This gear takes a robot's swing drive from an offset motor to a hollow reducer, while cables pass through its middle. Distances are from the reducer's input flange. That flange has a 116 mm pilot 4 mm high and six M8 threads on a 160 mm circle. The motor's pinion has 25 teeth of module 3, 27 mm wide from the flange up, on an axis 157.5 mm away. A ball bearing of 120 × 150 × 16 mm steadies the gear, its inner ring starting at 32 mm. A still tube 100 mm across runs through the centre. Peak torque is 240 N m at up to 1,200 rpm, in grease. 1,000 a year.

The centre distance fixes the tooth count: 2 × 157.5 / 3 − 25 = 80 teeth. At 240 N m the tooth force is 2.0 kN, light for a 24 mm face, which also stays within the pinion's width.

A 104 mm bore clears the tube by 2 mm all round, so the blank is forged as a ring, which saves cutting out the middle. Turning gives it a 116 mm recess for the reducer's pilot, and on the other side a hub with a shoulder at 32 mm and a 120.02 mm journal for the bearing. The six M8 heads sink 9 mm into the gear and stay clear of the bearing.

The teeth are hobbed and the 16MnCr5 is case-hardened for wear. Hardening moves a thin ring, so pilot and journal are ground afterwards; they decide how true the gear runs between reducer and bearing. The teeth move too, and at 1,200 rpm they mesh at π × 0.24 × 20 = 15 m/s, too fast for flanks left as hardened, so they are ground last, true to pilot and journal.

The model, in FreeCAD:

```python
"""Centre gear."""

import math

import FreeCAD as App
import Part
from FreeCAD import Vector


def polar(r, angle, z=0):
    return Vector(r * math.cos(math.radians(angle)), r * math.sin(math.radians(angle)), z)


def ring(d, count, z=0):
    return [polar(d / 2, 360 * k / count, z) for k in range(count)]


CLEARANCE = 9  # M8
HEAD = 13  # ISO 4762
J1_MODULE, CENTRE_TEETH = 3, 80
THINNING = 0.02
FACE = 24
CENTRE_PILOT, CENTRE_JOURNAL = 116, 120 + 0.02  # m5
SCREW_CIRCLE, SCREWS, GRIP = 160, 6, 15
PRESSURE = math.radians(20)
AXIS = Vector(0, 0, 1)


def half_tooth(module, teeth, r):
    """Half the angle, in radians, that an involute tooth spans at radius r."""
    involute = lambda a: math.tan(a) - a
    base = module * teeth / 2 * math.cos(PRESSURE)
    return (math.pi / 2 - THINNING) / teeth + involute(PRESSURE) - involute(math.acos(min(1, base / r)))


# The blank, as (radius, height), with its chamfers drawn in
pilot, journal = CENTRE_PILOT / 2, CENTRE_JOURNAL / 2
profile = [
    (pilot + 0.5, 0), (123, 0), (123, FACE), (64, FACE), (64, 32), (journal, 32),
    (journal, 46), (journal - 1, 47), (52.5, 47), (52, 46.5), (52, 5), (pilot, 5), (pilot, 0.5),
]
points = [Vector(r, 0, z) for r, z in profile]
blank = Part.Face(Part.makePolygon(points + points[:1])).revolve(Vector(0, 0, 0), AXIS, 360)
# Turn the seam of the rim into a tooth gap, so that every tooth tip is one face
blank = blank.rotated(Vector(0, 0, 0), AXIS, 180 / CENTRE_TEETH)

# Tooth gaps
pitch = J1_MODULE * CENTRE_TEETH / 2
root, tip = pitch - 1.25 * J1_MODULE, pitch + 1.1 * J1_MODULE
radii = [root + (tip - root) * k / 4 for k in range(5)]
flanks, ends = [], []
for way in (-1, 1):
    flank = [polar(r, 180 / CENTRE_TEETH + way * (180 / CENTRE_TEETH - math.degrees(half_tooth(J1_MODULE, CENTRE_TEETH, r)))) for r in radii]
    curve = Part.BSplineCurve()
    curve.interpolate(flank)
    flanks.append(curve.toShape())
    ends.append((flank[0], flank[-1]))
outline = Part.Wire([
    flanks[0],
    Part.makeLine(ends[0][1], ends[1][1]),
    flanks[1],
    Part.makeLine(ends[1][0], ends[0][0]),
])
gap = Part.Face(outline).extrude(Vector(0, 0, FACE))
gear = blank.cut([gap.rotated(Vector(0, 0, 0), AXIS, 360 * k / CENTRE_TEETH) for k in range(CENTRE_TEETH)])

# Screw holes, counterbored from the toothed face
gear = gear.cut([Part.makeCylinder(CLEARANCE / 2, GRIP, p) for p in ring(SCREW_CIRCLE, SCREWS)])
gear = gear.cut([Part.makeCylinder((HEAD + 1) / 2, FACE - GRIP, p) for p in ring(SCREW_CIRCLE, SCREWS, GRIP)])

result = gear
Part.show(result)
```
